Please design the bottom board of a slim pull-out bottle rack, 1,000 a year. It ties the rack's two sides together and joins the rack to its runners.

The sides are 12 mm thick, with inner faces 146 mm apart, and each can be cut back by up to 6 mm to receive the board. The rack is 520 mm deep. Its front and back boards stand on this one.

Two ball runners lie flat underneath. Seen from the board's centre, their M4 threads are at 50 mm to each side and 180 mm to front and rear. The threads are 17 mm deep. Bottles weigh 10 kg, and the rack with its front about 8 kg. Bottles stand directly on the board, and they drip.

Everything the rack carries reaches the runners through this board, so I make it 25 mm plywood, twice the thickness of the sides. That gives a glue face 25 mm high along each side. At 158 mm wide it enters both sides by 6 mm, so the joints carry weight on wood as well as on glue. It runs the full 520 mm depth, under the front and back.

Four 4.5 mm holes match the runners' threads. They are countersunk to 9 mm, so flat-headed M4 screws lie flush and bottles stand level. A 30 mm screw then reaches 5 mm into the runner, more than its own diameter.

The board is routed from stock and painted against drips.

The model, in OpenSCAD:

```openscad
// Rack base.

$fn = 96;

DECK = 25;
THIN = 12;
REBATE = 6;
SLIDER_HOLE = [4.5, 9];  // hole and countersink diameters
RUNNER_THREADS = 360;
RACK_W = 170;
RACK_D = 520;
RACK_RUNNERS = 100;
RACK_INSIDE = RACK_W - 2 * (THIN - REBATE);

eps = 0.01;

// Through hole with a 90 degree countersink, opening at z = 0
module slider_hole() {
    csk_r = SLIDER_HOLE[1] / 2;

    translate([0, 0, -DECK - eps])
        cylinder(d = SLIDER_HOLE[0], h = DECK + 2 * eps);
    translate([0, 0, -csk_r])
        cylinder(r1 = 0, r2 = csk_r + eps, h = csk_r + eps);
}

module base() {
    difference() {
        translate([-RACK_INSIDE / 2, -RACK_D / 2, -DECK])
            cube([RACK_INSIDE, RACK_D, DECK]);

        for (x = [-1, 1] * RACK_RUNNERS / 2, y = [-1, 1] * RUNNER_THREADS / 2)
            translate([x, y, 0])
                slider_hole();
    }
}

base();
```
